A vertical ball screw is held by a pair of angular-contact bearings, clamped against a shoulder by a lock nut. The nut can't reach them directly, so we need a piece in between.

From the shoulder upward: the journal is 12 mm in diameter, the bearings fill the first 16 mm, and the M12 x 1 thread starts at 22 mm. A fixed web surrounds the journal up to 22.3 mm, with a 23 mm hole, and the nut must sit beyond it to be turned with a spanner. The bearing's inner ring is 17.1 mm across and its outer ring starts at 17.3. A fixed shim with a 20 mm bore lies on the outer ring. The piece turns with the screw at 3,000 rpm and may be clamped with 5 kN. A hundred a year.

Length comes first. From the bearings at 16 mm, an 8 mm sleeve ends at 24. That puts the lock nut 1.7 mm beyond the web and wholly on the thread, which starts at 22.

The outside is 17 mm. It covers the inner ring's face without touching the outer ring, which stands still while the sleeve turns. It also clears the 20 mm shim by 1.5 mm all round.

The bore is 12.1 mm, so the sleeve slides over the M12 thread and still sits nearly central on the journal. Inside the chamfers that leaves 96 mm² of end face. Clamped with 5 kN it carries 52 MPa, well within C45, which also resists being marked by the nut.

It is turned from bar, drilled and reamed. Chamfers of 0.3 mm on the outer edges keep burrs off the bearing and leave nearly all of the face to clamp.

The model, in CadQuery:

```python
"""Bearing sleeve. Its lower end lies on z = 0, which is 16 mm above the screw's shoulder."""

import cadquery as cq

FIXED_D = 12
SLEEVE_D = 17
SLEEVE_L = 8
SLEEVE_BORE = FIXED_D + 0.1
SLEEVE_CHAMFER = 0.3

result = (
    cq.Workplane("XY")
    .circle(SLEEVE_D / 2)
    .extrude(SLEEVE_L)
    .edges("%CIRCLE")
    .chamfer(SLEEVE_CHAMFER)
    .faces(">Z")
    .workplane()
    .hole(SLEEVE_BORE)
)
```
